One piece is to be landing leg and bumper at an arm of a 46 g toy quadcopter, and keep a sleeve on the arm's tip. Datum: motor axis, x outward along the arm, z up from the shells' seam.

The propeller sweeps a radius of 27.5 mm between z 12 and 16. A flat wall from any side within 45° of the arm must meet this piece first. The floor is at z -15.5.

The motor cup's underside is at z -13. Its 1 mm floor has a slot 4.32 wide, from x -2.66 to 2.16. Inside, stay within 2.3 mm of the axis, or 2.65 toward +x, and below z -10.2. Two lead bosses, 1.2 across, hang to z -11.1 at (-2.3, ±1.6).

The sleeve is 4.85 mm across at x 26.6 and 4.63 at its end, x 30. Beyond it the tip has upright flats 2.0 apart and ends at x 32.

It is fitted and removed by hand. Falls bring 0.45 J. Two slides at most; 200,000 a year.

Two holds, far apart, make it steady: a socket on the arm's tip and a pin in the cup's floor. A curved leg joins them and stands on a 7.4 mm foot under the motor.

To enter the slot, the 2.6 mm high pin needs the leg bent down by as much. Over 27 mm, with 2.5 mm of thickness, that is about 1.3 % strain, so PP is the material. A barb then hooks 0.44 mm over the floor's edge; pushing the foot 0.5 mm inward frees it. The pin tapers above the floor to pass the lead bosses.

The socket grips the sleeve on three lands, crushed by 0.025 mm, and closes on the tip's flats, so the piece can't turn.

The post rises 2.2 mm clear of the blades. At z 14.7 a hoop runs from it: to +68° as a thin horn, to -57° as a slotted flat blade. Both pass the 45° asked for. The post is channelled to avoid a thick lump, and the mould needs two slides.

The model, in FreeCAD:

```python
"""Guard B."""

import math
import FreeCAD as App
import Part
from FreeCAD import Vector

SEAM = 15.5  # above the floor
WALL = 1.0
CUP_H = 13
TIP_ROOT, TIP_END, TIP_R0, TIP_R1 = 8, 32, 2.2, 1.45
SLEEVE_L = 22
SLEEVE_WALL = 0.75
SLEEVE_PLAY = 0.08
TIP_KEY_W = 2
POST_X, POST_TOP, HOOP_R, HOOP_Z = 29.6, 18.2, 31.7, 14.7
LEG = ((1, -13.3, 2.1, 1.9), (8, -12.2, 2.4, 2.4), (16, -10.1, 2.9, 2.5), (23.5, -7.1, 3.35, 2.5), (27.2, -4.4, 3.45, 3), (29.1, -1.2, 3.5, 4.1),
       (POST_X, 3, 3.55, 4.9), (POST_X, HOOP_Z, 3.8, 5.4), (POST_X, POST_TOP + 1, 3.7, 5.2))
HOOP = ((-68, 30.7, 0.7, 0.7), (-58, 31.2, 1.2, 1.15), (-40, 31.5, 1.5, 1.45), (0, 32.2, 1.9, 1.7), (30, HOOP_R, 1.05, 1.3))  # angle, radius, half width, half height
HOOP_BLADE_T, HOOP_BLADE_H, HOOP_BLADE_L = 2.4, 3.5, 16.5
HOOP_SLOT_AT, HOOP_SLOT_L, HOOP_SLOT_W = 42, 10.5, 1.2
PAD_D, GUARD_PIN_D, GUARD_PIN_H, GUARD_PLAY = 7.4, 4.2, 2.6, 0.06
PIN_TOP_D, PIN_ROOF = 2.6, 1.3  # inside the cup the pin tapers, so that it passes the motor's lead bosses while its barb snaps
BARB_OUT, BARB_W, BARB_PLAY = 0.5, 1.6, 0.2  # hooks over the cup's floor; pushing the foot toward the body frees it
BARB_Z = WALL - CUP_H + BARB_PLAY
SOCKET_LAND, SOCKET_CRUSH = 0.5, 0.025  # three lands grip the sleeve, and two flats the tip
COLLAR_X, COLLAR_D = 26.6, 6.7
CHANNEL_W, CHANNEL_DEEP, CHANNEL_Z = 4.6, 3.6, 3.5
LEG_WINDOW_X, LEG_WINDOW_L, LEG_WINDOW_W = 24, 9, 3.5
POST_WINDOW_Z, POST_WINDOW_H, POST_WINDOW_W = 6.2, 3.6, 2.4

O, X, Y, Z = Vector(0, 0, 0), Vector(1, 0, 0), Vector(0, 1, 0), Vector(0, 0, 1)


def even(rows, count, lead=3):
    """Rows at even steps of their first values, on curves that pass through the given ones and never overshoot."""
    steps = [math.dist(a[:lead], b[:lead]) for a, b in zip(rows, rows[1:])]
    rates = [[(v - u) / h for u, v in zip(a, b)] for a, b, h in zip(rows, rows[1:], steps)]
    slopes = [rates[0], *([2 * p * q / (p + q) if p * q > 0 else 0 for p, q in zip(a, b)] for a, b in zip(rates, rates[1:])), rates[-1]]
    out = []
    for i in range(count):
        s, k = i * sum(steps) / (count - 1), 0
        while k < len(steps) - 1 and s > steps[k]:
            s, k = s - steps[k], k + 1
        t, h = s / steps[k], steps[k]
        out.append([(1 + 2 * t) * (1 - t) ** 2 * a + t * (1 - t) ** 2 * h * p + t * t * (3 - 2 * t) * b + t * t * (t - 1) * h * q
                    for a, b, p, q in zip(rows[k], rows[k + 1], slopes[k], slopes[k + 1])])
    return out


def arch(half, high, n, lean, count=16):
    """Points (across, up) at even steps on a superellipse whose sides lean in."""
    lean = min(lean * high, 0.5 * half)
    turns = [k * math.pi / 400 for k in range(401)]
    rise = [math.sin(t) ** (2 / n) if 0 < k < 400 else 0 for k, t in enumerate(turns)]
    fine = [((half - lean * r) * math.copysign(abs(math.cos(t)) ** (2 / n), math.cos(t)), high * r) for t, r in zip(turns, rise)]
    run = [0]
    for a, b in zip(fine, fine[1:]):
        run.append(run[-1] + math.dist(a, b))
    step, points = run[-1] / count, [fine[0]]
    for k in range(1, count):
        i = sum(r <= k * step for r in run) - 1
        points.append(tuple(a + (b - a) * (k * step - run[i]) / (run[i + 1] - run[i]) for a, b in zip(fine[i], fine[i + 1])))
    points.append(fine[-1])
    return points


def closed_arch(points):
    curve = Part.BSplineCurve()
    curve.interpolate(Points=points, Parameters=[float(k) for k in range(len(points))])
    return Part.Wire([curve.toShape(), Part.LineSegment(points[-1], points[0]).toShape()])


def outline(corners):
    """A closed wire through corners (point, radius), rounded where the radius is not 0."""
    bends = []
    for k, (p, radius) in enumerate(corners):
        if radius:
            u = (corners[k - 1][0] - p).normalize()
            v = (corners[(k + 1) % len(corners)][0] - p).normalize()
            half = u.getAngle(v) / 2
            reach = radius / math.tan(half)
            middle = p + (u + v).normalize() * (radius / math.sin(half) - radius)
            bends.append((p + u * reach, middle, p + v * reach))
        else:
            bends.append((p,))
    edges = []
    for k, bend in enumerate(bends):
        edges.append(Part.LineSegment(bends[k - 1][-1], bend[0]).toShape())
        if len(bend) > 1:
            edges.append(Part.Arc(*bend).toShape())
    return Part.Wire(edges)


def turned(points, axis=Z):
    """A solid of revolution from the corners (x, z) or (x, z, radius) of its half section."""
    section = Part.Face(outline([(Vector(p[0], 0, p[1]), p[2] if len(p) > 2 else 0) for p in points]))
    return Part.makeSolid(section.revolve(O, axis, 360).Shells[0])


def slot(centre, along, normal, length, width):
    """The outline of a slot with the given overall length and width."""
    run, tip, side = along * ((length - width) / 2), along * (length / 2), normal.cross(along) * (width / 2)
    a, b = centre + run, centre - run
    return Part.Wire([Part.LineSegment(b - side, a - side).toShape(), Part.Arc(a - side, centre + tip, a + side).toShape(),
                      Part.LineSegment(a + side, b + side).toShape(), Part.Arc(b + side, centre - tip, b - side).toShape()])


def tapered_slot(centre, along, normal, length, width, depth, taper):
    """A slot that narrows by its taper along the normal."""
    inset = depth * math.tan(math.radians(taper))
    return Part.makeLoft([slot(centre, along, normal, length, width),
                          slot(centre + normal * depth, along, normal, length - 2 * inset, width - 2 * inset)], True, True)


def block(x0, x1, y0, y1, z0, z1):
    return Part.makeBox(x1 - x0, y1 - y0, z1 - z0, Vector(x0, y0, z0))


def post(x, y, z0, z1, d, draft):
    """A round post of diameter d at z0 that narrows by its draft toward z1."""
    length = abs(z1 - z0)
    return Part.makeCone(d / 2, d / 2 - length * math.tan(math.radians(draft)), length, Vector(x, y, z0), Vector(0, 0, z1 - z0))


def tip_radius(x):
    return TIP_R0 + (TIP_R1 - TIP_R0) * (x - TIP_ROOT) / (TIP_END - 1 - TIP_ROOT)


def sleeve_radius(z):
    return tip_radius(TIP_ROOT + z) + SLEEVE_PLAY + SLEEVE_WALL


def leg_rows():
    return even(LEG, 30, 2)


def leg():
    rows, sections = leg_rows(), []
    for k, (x, z, half, thick) in enumerate(rows):
        a, b = rows[max(k - 1, 0)], rows[min(k + 1, len(rows) - 1)]
        out = Vector(b[1] - a[1], 0, a[0] - b[0]).normalize()
        sections.append(closed_arch([Vector(x, y, z) + out * depth for y, depth in arch(half, thick, 3.5, 0.03, count=12)]))
    return Part.makeLoft(sections, True, False, False, 8)


def hoop():
    sections = []
    for angle, radius, half_w, half_h in even(HOOP, 15, 1):
        out = Vector(math.cos(math.radians(angle)), math.sin(math.radians(angle)), 0)
        # the ellipse's first axis is its longer one
        major, minor = (out * -1, Z) if half_w > half_h else (Z * -1, out * -1)
        ellipse = Part.Ellipse(O, max(half_w, half_h), min(half_w, half_h))
        ellipse.transform(App.Placement(out * radius + Vector(0, 0, HOOP_Z), App.Rotation(major, minor, major.cross(minor))).toMatrix())
        sections.append(Part.Wire([ellipse.toShape()]))
    return Part.makeLoft(sections, True, False, False, 8)


def hoop_blade():
    """The flat end of the hoop."""
    inside, outside, z = HOOP_R - HOOP_BLADE_T / 2, HOOP_R + HOOP_BLADE_T / 2, HOOP_BLADE_H / 2
    ring = turned([(inside, HOOP_Z - z, 0.6), (outside, HOOP_Z - z, 0.6), (outside, HOOP_Z + z, 0.6), (inside, HOOP_Z + z, 0.6)]).rotated(O, Z, 180)
    side = Part.Face(slot(Vector(0, 0, HOOP_Z), Y, X, HOOP_BLADE_L, HOOP_BLADE_H + 0.4)).extrude(Vector(2 * HOOP_R, 0, 0))
    return ring.common(side).rotated(O, Z, HOOP_SLOT_AT)


def guard_socket():
    """Takes the sleeve's end on three lands, and the tip between two flats; the tip stops on its floor."""
    start, step, floor = COLLAR_X - 1, TIP_ROOT + SLEEVE_L + 0.25, TIP_END + 0.02

    def bore(play):
        return turned([(start, 0), (start, sleeve_radius(COLLAR_X - TIP_ROOT) + 0.35), (COLLAR_X, sleeve_radius(COLLAR_X - TIP_ROOT) + 0.3),
                       (COLLAR_X + 0.6, sleeve_radius(COLLAR_X + 0.6 - TIP_ROOT) + play), (step, sleeve_radius(step - TIP_ROOT) + play), (step, 0)], X)

    flat = TIP_KEY_W / 2 - SOCKET_CRUSH
    corners = [(step - 0.1, flat + 0.4), (step + 0.3, flat), (floor, flat), (floor, -flat), (step + 0.3, -flat), (step - 0.1, -flat - 0.4)]
    key = Part.Face(Part.makePolygon([Vector(x, y, -3) for x, y in corners + corners[:1]])).extrude(Vector(0, 0, 6))
    tip = turned([(step - 1, 0), (step - 1, tip_radius(step) + 0.2), (floor + 1, tip_radius(floor) + 0.1), (floor + 1, 0)], X)
    key = key.common(tip.rotated(O, X, 90))  # the seam lies beyond the flats
    land = block(COLLAR_X + 0.3, step + 1, -SOCKET_LAND / 2, SOCKET_LAND / 2, 1, 4).cut(bore(-SOCKET_CRUSH).rotated(O, X, 180))
    socket = bore(GUARD_PLAY)
    for turn in (0, 120, 240):
        socket = socket.cut(land.rotated(O, X, turn))
    return socket.fuse(key).removeSplitter()


def post_hollows():
    """The channel in a guard's post, the window in its back, and the socket for sleeve and tip."""
    def channel_section(x, inset):
        y, z0, z1 = (CHANNEL_W + 0.1) / 2 - inset, CHANNEL_Z + inset, CHANNEL_Z + 20 - inset
        return outline([(Vector(x, a, b), 1.2 - inset) for a, b in ((-y, z0), (y, z0), (y, z1), (-y, z1))])

    deep = CHANNEL_DEEP + 1
    channel = Part.makeLoft([channel_section(POST_X - 1, 0), channel_section(POST_X - 1 + deep, deep * math.tan(math.radians(2)))], True, True)
    window = tapered_slot(Vector(POST_X, 0, POST_WINDOW_Z), Z, X, POST_WINDOW_H, POST_WINDOW_W, 6, 1)
    return [channel, window, guard_socket()]


def barb():
    """Its end is as round as the pin, to pass the slot in the cup's floor, and has a lead-in."""
    rim, top = GUARD_PIN_D / 2, GUARD_PIN_H - CUP_H
    hook = turned([(0, BARB_Z), (rim, BARB_Z), (rim - 0.03, BARB_Z + 0.2), (rim - 0.7, top - 0.4), (0, top - 0.15)])
    hook = hook.rotated(O, Z, 180).translated(Vector(BARB_OUT, 0, 0))
    return hook.common(block(BARB_OUT + 0.2, PAD_D, -BARB_W / 2, BARB_W / 2, -CUP_H, top))


def barb_window():
    """Through the foot, up to the barb's flat underside."""
    return block(GUARD_PIN_D / 2 - 0.2, GUARD_PIN_D / 2 + BARB_OUT + 0.4, -BARB_W / 2 - 0.1, BARB_W / 2 + 0.1, -SEAM - 0.1, BARB_Z)


def hoop_slot():
    """The slot in the hoop's blade, drawn along the arm."""
    x, y = HOOP_R * math.cos(math.radians(HOOP_SLOT_AT)), HOOP_R * math.sin(math.radians(HOOP_SLOT_AT))
    return tapered_slot(Vector(x - 7, y, HOOP_Z), Y, X, HOOP_SLOT_L * x / HOOP_R + 0.6, HOOP_SLOT_W - 0.15, 14, -0.6)


def make_guard_a():
    """Landing leg, post and hoop in one. The motor's axis is z, the arm points along x."""
    # the post's top is rounded toward the propeller and slopes outward
    crown = Part.Face(outline([(Vector(x, -5, z), radius) for x, z, radius in (
        (POST_X - 0.5, POST_TOP - 2.2, 0), (POST_X + 0.9, POST_TOP, 1.5), (POST_X + 6, POST_TOP - 2, 0),
        (POST_X + 6, POST_TOP + 5, 0), (POST_X - 0.5, POST_TOP + 5, 0))])).extrude(Vector(0, 10, 0))
    leg_window = tapered_slot(Vector(LEG_WINDOW_X, 0, -SEAM), X, Z, LEG_WINDOW_L + 0.3, LEG_WINDOW_W + 0.3, SEAM - COLLAR_D / 2 - 0.3, 1)
    guard = leg().cut(crown).cut(leg_window)

    collar = turned([(COLLAR_X, 0), (COLLAR_X, COLLAR_D / 2 - 0.05, 0.3), (POST_X + 0.2, COLLAR_D / 2), (POST_X + 0.2, 0)], X)
    pin = turned([(PAD_D / 2 - 0.05, -SEAM, 0.8), (PAD_D / 2, -CUP_H - 0.02), (GUARD_PIN_D / 2, -CUP_H - 0.02),
                  (GUARD_PIN_D / 2, -CUP_H + WALL), (PIN_TOP_D / 2, -CUP_H + GUARD_PIN_H, 0.6), (0, -CUP_H + GUARD_PIN_H), (0, -SEAM)])
    for piece in (collar, hoop(), hoop_blade(), pin, barb()):
        guard = guard.fuse(piece)
    guard = guard.removeSplitter()

    hollows = [post(0, 0, -SEAM - 0.1, -CUP_H + GUARD_PIN_H - PIN_ROOF, 2.3, 1.5), barb_window(), *post_hollows(), hoop_slot()]
    for hollow in hollows:
        guard = guard.cut(hollow)
    return guard.removeSplitter()


result = make_guard_a().mirror(O, Y)
Part.show(result)
```
